A straight track moves small parts by shaking lengthwise at 100 Hz against a counterweight. Track and counterweight together, about 2.1 kg, stand on two of these parts, one at each end, which must keep the shaking out of the shelf below.

- Datum: two M3 threads, 10 mm apart, in the upright end face of the base.
- Two more, equally spaced, lie 37 mm higher in the same plane, in a hanger on the counterweight.
- At both levels a clamp plate, 20 mm wide and 10 mm high, is centred on the threads.
- It should be soft along the track, with a natural frequency of about a quarter of 100 Hz, but stiff sideways and upright.
- Allow for 0.3 mm of movement each way at the upper end, without fatigue over two shifts a day.
- Dry workshop air.
- 480 a year.

Soft one way and stiff in the others is what an upright leaf does. This one is laser-cut from hardened spring steel strip, then tumbled, which rounds the cut edges, and blackened.

The clamps leave 37 − 10 = 27 mm free. At 20 × 0.5 mm, two leaves give 2 × 12EI/L³ = 52 N/mm along the track. With 2.1 kg that makes 25 Hz, and a movement of 0.3 mm puts only 52 × 0.3 = 16 N on the shelf. A 0.8 mm leaf would raise this to 50 Hz and 64 N.

A movement of 0.3 mm bends the leaf to 3Etδ/L² = 127 MPa, low for spring steel. Sideways it is (20 / 0.5)² = 1,600 times stiffer in bending; shear, which counts in so short and wide a strip, brings that down to about 600 times. Upright it buckles only at π²EI/L² = 580 N, against a load of about 10 N.

It is 47 mm long, so both ends finish flush with their clamps. Four 3.4 mm holes take the M3 screws, and the corners are rounded to 1 mm.

CAD program (build123d, mm):

```python
"""Isolating leaf spring. Soft along the track, stiff across it and upright: the counterweight swings freely against the track, and the shelf stays still.

Drawn lying flat: y points up when fitted, z = 0 lies on the end face of the base, and the two datum threads are at y = 30.
"""

from build123d import *

UP = (0, 0, 1)
HOME = Location()
CUT = Mode.SUBTRACT


def about(middle, size):
    return middle - size / 2, middle + size / 2


def mid(span):
    return sum(span) / 2


def facing(at, way, x=None):
    return Plane(origin=at, z_dir=way, x_dir=x).location


CLEARANCE = {3: 3.4, 4: 4.5, 5: 5.5, 6: 6.6, 8: 9, 10: 11}
VIB_BASE_Z = (25, 35)
ISOLATOR, ISOLATOR_Z, ISOLATOR_CLAMP, ISOLATOR_HOLES = (0.5, 20), (VIB_BASE_Z[0], 72), (3, 10), about(0, 10)  # upright leaves: thickness, width; the vibrator sways on them at 25 Hz
ISOLATOR_LEVELS = (ISOLATOR_Z[0] + ISOLATOR_CLAMP[1] / 2, ISOLATOR_Z[1] - ISOLATOR_CLAMP[1] / 2)


def grid(way, xs, ys, zs):
    xs, ys, zs = [v if isinstance(v, (list, tuple)) else [v] for v in (xs, ys, zs)]
    return [facing((x, y, z), way) for x in xs for y in ys for z in zs]


def boss(d, span, seats=(HOME,), mode=Mode.ADD):
    """A round of diameter d along the z of each seat."""
    with Locations(*(seat * Pos(0, 0, mid(span)) for seat in seats)):
        Cylinder(d / 2, abs(span[1] - span[0]), mode=mode)


def bore(d, span, seats=(HOME,)):
    boss(d, span, seats, CUT)


def outline(corners):
    """A sketch through corners (u, v) or (u, v, radius)."""
    turning = sum(a[0] * b[1] - a[1] * b[0] for a, b in zip(corners, [*corners[1:], corners[0]]))
    with BuildSketch() as sketch:
        Polygon(*(c[:2] for c in (corners if turning > 0 else corners[::-1])), align=None)
        for u, v, radius in (c for c in corners if len(c) == 3):
            fillet(sketch.vertices().sort_by_distance((u, v, 0))[0], radius)
    return sketch.sketch


def oblong(us, vs, radius=0):
    return outline([(u, v, radius) if radius else (u, v) for u, v in ((us[0], vs[0]), (us[1], vs[0]), (us[1], vs[1]), (us[0], vs[1]))])


def pad(sketch, axis, span, mode=Mode.ADD, at=HOME):
    """Extrudes a sketch over a span of the axis. Its u, v are y, z along "x"; x, z along "y"; x, y along "z"."""
    plane = {"x": Plane.YZ.offset(min(span)), "y": Plane.XZ.offset(-max(span)), "z": Plane.XY.offset(min(span))}[axis]
    place = at * plane.location
    extrude(place * sketch, amount=abs(span[1] - span[0]), dir=Plane(place).z_dir, mode=mode)


t, width = ISOLATOR
with BuildPart() as part:
    pad(oblong(about(0, width), ISOLATOR_Z, 1), "z", (0, t))
    bore(CLEARANCE[3], (0, t), grid(UP, ISOLATOR_HOLES, ISOLATOR_LEVELS, 0))

result = part.part
```
